A clear cover over a small air press needs an end wall that also fastens the cover to the end of the press's steel base. Taking the base's top and the press's centre line as datums, the cover's side walls have their outer faces 41 mm to the front and 51 mm to the back, and its roof lies between 38 and 43 mm up; the base's end face reaches down to 19 mm below its top and has two M4 threads, 30 mm either side of the centre line and 9 mm down. A cylinder ends 0.7 mm inside that end face, so nothing may stand inward; ten walls a year are wanted.

A flat panel closes the end: 92 mm wide, to meet both side walls, and 61 mm high, from the roof's upper face to 18 mm below the base's top. That skirt laps over the end of the base and takes the two screws, so the inside stays flat and clears the cylinder by 0.7 mm.

The panel is 5 mm acrylic. Roof and side walls butt against its inner face and are cemented there. The holes are 4.5 mm, which leaves 0.25 mm round each M4 screw so that the thread does not load the acrylic; washers spread the clamping force. The hole centres are 9 mm from the lower edge. They are centred on the press, not on the panel, because the cover is wider toward the back.

The outline and holes are laser-cut in one pass, and the panel is annealed before cementing.

The part in CadQuery (millimetres):

```python
"""Right guard end, built lying down: x = 0 is the press's centre line, with x toward the back; y is height, with the base's top at y = 36; z = 0 is the inner face."""

import cadquery as cq

CLEAR = {2: 2.4, 3: 3.4, 4: 4.5, 5: 5.5, 6: 6.6, 8: 9, 10: 11, 12: 13.5}
GUARD_T = 5
GUARD_SKIRT = 18
GUARD_SCREW_Y = 30
GUARD_SCREW_Z = 27
RIGHT_GUARD_Y = (-41, 51)
RIGHT_GUARD_TOP = 79

result = (
    cq.Workplane("XY")
    .moveTo(RIGHT_GUARD_Y[0], GUARD_SKIRT)
    .lineTo(RIGHT_GUARD_Y[1], GUARD_SKIRT)
    .lineTo(RIGHT_GUARD_Y[1], RIGHT_GUARD_TOP)
    .lineTo(RIGHT_GUARD_Y[0], RIGHT_GUARD_TOP)
    .close()
    .extrude(GUARD_T)
    .faces(">Z")
    .workplane(origin=(0, 0, GUARD_T))
    .pushPoints([(y, GUARD_SCREW_Z) for y in (-GUARD_SCREW_Y, GUARD_SCREW_Y)])
    .hole(CLEAR[4])
)
```
